This shaft turns a motor's rotation into the 9 mm tuning stroke of a vacuum capacitor, in 10 to 20 turns that hold when the motor is off. From the top of a thrust bearing as zero, a coupling above grips 7 mm of a plain 12.7 mm diameter; below are the bearing, 7 mm bore and 6 mm high, and a roof with a 7.3 mm hole whose underside lies at 9 mm. A bronze nut 19 mm long travels with its top from 18.5 to 27.5 mm below zero, with an 11 mm bore under it, and pulls down with 200 N. When the nut lands at the bottom the shaft may lift no more than 0.3 mm before the roof stops it, with the motor stalled at 0.4 N m. The yearly number is 3,000, in oiled air at up to 110 °C.

Turns and self-locking settle the thread. M6 × 0.75 gives 12 turns, and its 2.5° lead angle is far below the friction angle of about 8°. It runs to 45 mm below the head, so at least 16.8 mm of nut stays on full thread.

The head is 12.7 mm by 9 mm, with 8.2 mm plain between chamfers, and rests on the bearing. A 7 mm journal fits the bearing and passes the roof. Its groove, 6.7 mm across and 0.9 mm wide, takes a 0.8 mm circlip that sits 0.2 mm under the roof and stops the lift.

That groove is the weak spot. A stall pushes with about 780 N on a flank of 3.2 mm², or some 240 N/mm², near the yield of soft bar, so it has to be tested. The 4.9 mm thread run-out sees only 780 / 18.9 = 41 N/mm² along its axis, plus 17 N/mm² in torsion.

Stainless 303 turns freely and doesn't rust. Every diameter is round, so turning makes the whole part.

CAD program (FreeCAD, mm):

```python
"""Drive screw. The head bears on z = 0."""

import FreeCAD as App
import Part
from FreeCAD import Vector

EDGE, THREAD_LEAD = 0.3, 0.7  # broken edges, and the chamfer that starts a thread
CAP_ROOF = 9
BEARING_BORE = 7
HEAD_D, HEAD_H, HEAD_CHAMFER = 12.7, 9, 0.5
SCREW_THREAD = 6
SCREW_L = 45
JOURNAL_D, JOURNAL_L, SCREW_NECK_D, SCREW_NECK_L = BEARING_BORE, 11, 4.9, 2.5
CLIP_T = 0.8
CLIP_GROOVE_D, CLIP_GROOVE_W, CLIP_PLAY = 6.7, 0.9, 0.2
CLIP_SEAT = CAP_ROOF + CLIP_PLAY + CLIP_T  # from the head to the flank that it bears on


def disc(d, z0, z1):
    """A round boss from z0 up to z1."""
    return Part.makeCylinder(d / 2, z1 - z0, Vector(0, 0, z0))


def rims(part, z, *diameters):
    """The round edges of these diameters at height z."""
    circles = [e for e in part.Edges if isinstance(e.Curve, Part.Circle) and abs(e.Curve.Center.z - z) < 0.01]
    return [e for e in circles if any(abs(2 * e.Curve.Radius - d) < 0.01 for d in diameters)]


screw = disc(HEAD_D, 0, HEAD_H).multiFuse([
    disc(JOURNAL_D, CLIP_GROOVE_W - CLIP_SEAT, 0),
    disc(CLIP_GROOVE_D, -CLIP_SEAT, CLIP_GROOVE_W - CLIP_SEAT),
    disc(JOURNAL_D, -JOURNAL_L, -CLIP_SEAT),
    disc(SCREW_NECK_D, -JOURNAL_L - SCREW_NECK_L, -JOURNAL_L),
    disc(SCREW_THREAD, -SCREW_L, -JOURNAL_L - SCREW_NECK_L),
]).removeSplitter()
screw = screw.makeChamfer(HEAD_CHAMFER, rims(screw, HEAD_H, HEAD_D))
screw = screw.makeChamfer(EDGE, rims(screw, 0, HEAD_D))
screw = screw.makeChamfer(THREAD_LEAD, rims(screw, -SCREW_L, SCREW_THREAD))

result = screw
Part.show(result)
```
